An air-cooled engine sits under a hood and would breathe its own hot air. Make a duct that leads outside air to its fan; 150 a year. Datum is the top of the chassis rail at its inner edge, in line with the fan. The fan's screen is 190 mm across, its axis 44 mm above the rail and its face 8 mm inboard of the edge. The shroud round it is 262 mm across, with its face 26 mm inboard. The engine moves on rubber mounts. The hood's side panel stands 60 mm outboard and lifts off upward. It has 104 holes of 16 mm, spread from 218 mm on one side of the axis to 183 mm on the other, and from 56 to 288 mm up. The rail is free for 235 mm on the first side and 225 mm on the second, and its corners are rounded by 9.6 mm. Stay below 300 mm. The duct carries only air, engine shake and heat.

The duct has to cover a wide field of small holes and narrow to the fan within 60 mm of depth. I fold it from one laser-cut sheet of 3.04 mm S235 and weld its two sides to the rail, so it stays in place when the hood comes off. The back wall stands over the rail's rounded edge, at least 2.6 mm clear of it, and gets no weld there.

The back wall is 230 mm wide. From it two sides flare to a mouth 444 mm wide, and a folded top closes it at 295 mm, above the highest holes. Reliefs at the upper corners let the bends form. The mouth stops 1.5 mm short of the hood, so the panel slides past.

The fan's opening is 180 mm across and runs out through the bottom edge, where the rail closes the rest. That leaves about 0.020 m², close to the 0.021 m² of the hood's holes, so neither chokes the other. The duct's steel stays 8 mm clear of the fan's screen, since the engine moves. Left open, that gap would be 0.005 m² all round, nearly a quarter of the duct's opening, and through it the fan would draw hot air from under the hood. So a ring of soft silicone sponge, 200 mm inside, 226 mm outside and 32 mm thick, is glued to the shroud's face and presses on the back wall and the rail's side. There it is squeezed to 26 mm, so it follows the engine's shake, and the spare 6 mm swells into the gap at the rail's rounded edge. While the engine is lowered in, a thin plastic sheet hangs down the back wall and the rail's side, so that the ring doesn't catch on the opening or the rail; then the sheet is pulled out upward.

The model, in FreeCAD:

```python
"""Intake duct. It stands on the right rail behind the hood's perforation, so that the engine's fan draws outside air and not the bay's."""

import math

import FreeCAD as App
import Part
from FreeCAD import Vector

T3 = 3.04
T6 = 6.35
T3_R = 4
EDGE_BREAK = 0.3  # brushed onto open cut edges of pieces too large for the tumbler
SIDES = (-1, 1)  # right, left
CLEARANCE = 390
DECK = CLEARANCE + T6
RAIL_W = 60
REAR_RAIL_H = 120
PLAY = 0.5
MOUNT_H = 30
CRANK_Z = DECK + MOUNT_H + 134
DUCT_HALF, DUCT_MOUTH, DUCT_H, DUCT_EYE, DUCT_GAP = 115, 222, 295, 180, 1.5  # intake duct: half widths at the fan and at the hood, height, opening, room to the hood
X, Z = Vector(1, 0, 0), Vector(0, 0, 1)


def shape(*corners):
    """A flat face whose corners are (point, radius)."""
    bends, edges = [], []
    for k, (point, radius) in enumerate(corners):
        if not radius:
            bends.append((point, [], point))
            continue
        a = (corners[k - 1][0] - point).normalize()
        b = (corners[(k + 1) % len(corners)][0] - point).normalize()
        half = a.getAngle(b) / 2
        start = point + a * (radius / math.tan(half))
        end = point + b * (radius / math.tan(half))
        middle = point + (a + b).normalize() * (radius / math.sin(half) - radius)
        bends.append((start, [Part.Arc(start, middle, end).toShape()], end))
    for (_, arc, end), (start, _, _) in zip(bends, bends[1:] + bends[:1]):
        edges += arc + [Part.makeLine(end, start)]
    return Part.Face(Part.Wire(edges))


def folded(line, thickness, radius, normal):
    """The section of a bent sheet: line is one face, the metal lies on its left seen against normal, radius is inside the bends."""
    normals = [normal.cross(b - a).normalize() for a, b in zip(line, line[1:])]
    near, far = [], []
    for k, point in enumerate(line):
        a, b = normals[max(k - 1, 0)], normals[min(k, len(normals) - 1)]
        other, turn = point + (a + b) * (thickness / (1 + a.dot(b))), a.cross(b).dot(normal)
        bent = abs(turn) > 1e-6
        near.append((point, bent * (radius + thickness * (turn > 0))))
        far.append((other, bent * (radius + thickness * (turn < 0))))
    return shape(*near, *far[::-1])


def break_edges(sheet, size):
    """Chamfers the cut edges of a sheet on both its faces, which run on through the bends."""
    skins = [
        f for f in sheet.Faces
        if f.Area > 5000 or (isinstance(f.Surface, Part.Cylinder) and f.Surface.Radius < 10)
    ]
    edges = [e for f in skins for e in f.Edges]
    # an edge between two skin faces is only the start of a bend
    rims = [e for e in edges if sum(e.isSame(other) for other in edges) == 1]
    return sheet.makeChamfer(size, rims)


depth, bend, root = RAIL_W - DUCT_GAP, T3 + T3_R, DUCT_HALF - 2 * T3
relief, flare = DUCT_H - bend - T3, Vector(DUCT_MOUTH - DUCT_HALF, T3 - depth, 0).normalize()

# back and flared sides
line = [
    Vector(DUCT_MOUTH, T3 - depth, 0),
    Vector(DUCT_HALF, 0, 0),
    Vector(-DUCT_HALF, 0, 0),
    Vector(-DUCT_MOUTH, T3 - depth, 0),
]
duct = folded(line, T3, T3_R, Z).extrude(Vector(0, 0, DUCT_H - T3 - PLAY))

# the corners' bend reliefs, square to the flared sides
side = [X * DUCT_HALF + flare * bend + Z.cross(flare) * (s * bend) + Z * relief for s in SIDES]
points = side + [Vector(-p.x, p.y, p.z) for p in side[::-1]]
reliefs = Part.Face(Part.makePolygon(points + points[:1])).extrude(Vector(0, 0, bend + T3))
duct = duct.cut(reliefs)

# top, bent over from the back
line = [Vector(-root, 0, relief), Vector(-root, 0, DUCT_H), Vector(-root, -depth, DUCT_H)]
top = folded(line, T3, T3_R, X).extrude(Vector(2 * root, 0, 0))
side = [
    Vector(DUCT_HALF + 3 * bend, -bend - T3, DUCT_H),
    Vector(DUCT_MOUTH, T3 - depth, DUCT_H),
    Vector(DUCT_MOUTH, -depth, DUCT_H),
]
points = side + [Vector(-p.x, p.y, p.z) for p in side[::-1]]
lid = Part.Face(Part.makePolygon(points + points[:1])).extrude(Vector(0, 0, -T3))
duct = duct.fuse(top).fuse(lid).removeSplitter()

# the eye, open at the bottom; a sponge ring on the fan's shroud seals round it
eye_z = CRANK_Z - DECK - REAR_RAIL_H
eye_half = math.sqrt((DUCT_EYE / 2) ** 2 - eye_z ** 2)
left, right = Vector(-eye_half, 0, 0), Vector(eye_half, 0, 0)
arc = Part.Arc(left, Vector(0, 0, eye_z + DUCT_EYE / 2), right).toShape()
eye = Part.Face(Part.Wire([arc, Part.makeLine(right, left)])).extrude(Vector(0, -T3, 0))
duct = duct.cut(eye)

duct = break_edges(duct, EDGE_BREAK)

result = duct
Part.show(result)
```
